Design the shaft that joins two belt stages in a robot's wrist drive; 500 are needed a year. Heights count from the arm frame's underside, whose floor under the shaft is at 8. Two 6000 bearings (10 bore, 8 wide) sit at 12 to 20 and 31 to 39, with a loose spacer between their inner rings. A 72-tooth wheel has its hub at 43.5 to 50, and a 14-tooth pulley follows at 50 to 68. Both have 10 mm bores with keyways for one 3 x 3 x 14 key. An end washer 2.5 mm thick covers the pulley. The pulley's belt pulls 239 N at height 59; the wheel's belt pulls 78 N the other way at 44. The speed is 1,000 rpm, reversing constantly.

The pulley overhangs the upper bearing's middle by 24 mm, so the shaft bends there with at most 239 x 24 = 5.7 N m. On 10 mm that is 5,700 / 98 = 58 MPa, before belt pretension, which C45 stands well. It is turned from both ends and blackened.

- A 14 mm collar from 39 to 43.5 separates the two jobs: the bearings press up against it from below, and the wheel sits on it from above.
- The bearing seat is 10.01 mm, for a light press. The pulley end is 9.99 mm, so wheel and pulley slide on.
- A circlip groove just under 12 keeps bearings and spacer together.
- One keyway, 1.8 deep from 44 to 58, drives both wheel and pulley.
- The shaft ends at 67.5, half a millimetre inside the pulley, so an M5 screw in its end clamps the stack through the washer.
- Its foot, at 9.5, clears the floor by 1.5 mm.

The part in CadQuery (millimetres):

```python
"""Idler shaft."""

import math
import cadquery as cq

PITCH = {3: 0.5, 4: 0.7, 5: 0.8, 6: 1, 8: 1.25, 32: 1.5, 36: 1.5}  # thread pitches by diameter, ISO coarse up to M8; this shaft has only an M5
CLOSE_PLAY = 0.01
LEAD_IN = 0.5

PULLEY_KEY = (3, 14, 1.8, 1.4)
FRAME_FLOOR = 8
BALL_BORE = 10
BALL_W = 8
BALL_SEAT = 2.6
BALL_SPACER = 11
WAVE_WASHER = (21.4, 25.6, 0.3, 1.4)  # under the lower bearing's outer ring, preloads both bearings: bore, rim, sheet, height as fitted
SHAFT_CLIP = (9.6, 1, 1.1)
BALL_Z = [FRAME_FLOOR + BALL_SEAT + WAVE_WASHER[3] + k * (BALL_W + BALL_SPACER) for k in (0, 1)]
IDLER_SHAFT_Z, IDLER_KEY_Z, IDLER_COLLAR, BALL_PRESS = (9.5, 67.5), 51, 14, 0.01
PULLEY_FLANGE = 1
PULLEY_ROOM = 1
WHEEL_W = 12
WHEEL_DISH = (40, 5.5)

J4_SECOND = (15, 59)  # the belt's width, and the height of its middle
PULLEY_HEIGHT = J4_SECOND[0] + PULLEY_ROOM + 2 * PULLEY_FLANGE  # of the small pulley, over its flanges
PULLEY_FOOT = J4_SECOND[1] - PULLEY_HEIGHT / 2
END_SCREW = (5, 10.5)  # tapped: diameter, depth
WHEEL_Z = (PULLEY_FOOT - WHEEL_W, PULLEY_FOOT)
WHEEL_SEAT = WHEEL_Z[0] + WHEEL_DISH[1]
IDLER_SHAFT = [(0, IDLER_SHAFT_Z[0]), (BALL_BORE + BALL_PRESS, IDLER_SHAFT_Z[0], LEAD_IN), (BALL_BORE + BALL_PRESS, BALL_Z[1] + BALL_W), (IDLER_COLLAR, BALL_Z[1] + BALL_W, 0.3),
               (IDLER_COLLAR, WHEEL_SEAT, 0.3), (BALL_BORE - CLOSE_PLAY, WHEEL_SEAT), (BALL_BORE - CLOSE_PLAY, IDLER_SHAFT_Z[1], LEAD_IN), (0, IDLER_SHAFT_Z[1])]


def corners(profile):
    """A turned profile as radius and height, with its chamfers worked out."""
    points, out = [cq.Vector(p[0] / 2, p[1]) for p in profile], []
    for k, p in enumerate(profile):
        if len(p) > 2 and p[2]:
            out += [points[k] + (points[j % len(points)] - points[k]).normalized() * p[2] for j in (k - 1, k + 1)]
        else:
            out.append(points[k])
    return [(p.x, p.y) for p in out]


def turned(profile):
    return cq.Workplane("XZ").polyline(corners(profile)).close().revolve(360, (0, 0), (0, 1))


def tapped_hole(d, depth):
    """What a blind tapped hole takes away, downward from z = 0."""
    drill, drill_depth = d - PITCH[d], depth + 3 * PITCH[d]
    tip = drill_depth + drill / 2 / math.tan(math.radians(70))
    return turned([(0, 0), (d, 0), (d, -depth), (drill, -depth), (drill, -drill_depth), (0, -tip)])


clip_groove = (
    cq.Workplane("XY", origin=(0, 0, BALL_Z[0]))
    .circle(SHAFT_CLIP[0])
    .circle(SHAFT_CLIP[0] / 2)
    .extrude(-SHAFT_CLIP[2])
)

# The keyway is on the shaft's +x side.
key_seat = (
    cq.Workplane("YZ", origin=(BALL_BORE / 2 - PULLEY_KEY[2], 0, IDLER_KEY_Z))
    .slot2D(PULLEY_KEY[1], PULLEY_KEY[0], 90)
    .extrude(BALL_BORE)
)

shaft = (
    turned(IDLER_SHAFT)
    .cut(clip_groove)
    .cut(key_seat)
    .cut(tapped_hole(*END_SCREW).translate((0, 0, IDLER_SHAFT_Z[1])))
)

result = shaft
```
